- Ballast for the bottom of an underwater robot. Three of these fill the top 15 mm of a hanging stack and should weigh about 0.65 kg together.
- Datum: middle of the stack, x aft, y across.
- They hang on two M5 studs at x −32.5 and x 25.5.
- To level the robot, each must slide 5.5 mm fore and aft on the studs.
- Ahead, a bulkhead closes the room at x −76.5.
- Astern, two hull stops stand in the way from x 74 on, beyond y ±20.6.
- The stack goes in through an opening that is 45.5 mm wide at these plates' lower edge.
- Dry inside the hull, with some condensation.
- 90 a year.

Ballast should be dense and cheap, so this is 5 mm mild steel, laser-cut and zinc plated against condensation. Three plates fill the 15 mm.

The width is 42 mm, which leaves about 1.8 mm a side in the opening. The length follows from the bulkhead: 76.5 mm less 5.5 mm of travel is 71 mm ahead of the middle. At 141 mm overall the plate stops 0.5 mm short.

Two slots, 16 × 5.4 mm, give the 5.5 mm of travel each way on 5 mm studs.

Shifted fully aft, the plate's end reaches x 76, past the front of the stops at x 74. A square corner at y 21 would hit them. With a 6 mm corner radius the plate is only 19.5 mm to a side at that point, so it passes with 1.1 mm to spare.

Each plate weighs 5,731 mm² × 5 mm × 7.85 g/cm³ = 0.225 kg.

The model, in OpenSCAD:

```openscad
// Wide keel plate. The slots let it be shifted aft to bring the nose up.

$fn = 96;

KEEL_T = 5;
KEEL_L = 141;
KEEL_X = 290.5;
KEEL_STUDS = [258, 316];
KEEL_SLOT_W = 5.4;
KEEL_WIDTH = 42;
KEEL_SLOT_L = 16;
KEEL_CORNER = 6;  // shifted right aft, the wide plates pass between the two hull stops

module rounded_rectangle(length, width, r) {
    offset(r = r)
        square([length - 2 * r, width - 2 * r], center = true);
}

module slot(length, width) {
    hull()
        for (side = [-1, 1])
            translate([side * (length - width) / 2, 0])
                circle(d = width);
}

linear_extrude(height = KEEL_T)
    difference() {
        rounded_rectangle(KEEL_L, KEEL_WIDTH, KEEL_CORNER);
        for (x = KEEL_STUDS)
            translate([x - KEEL_X, 0])
                slot(KEEL_SLOT_L, KEEL_SLOT_W);
    }
```
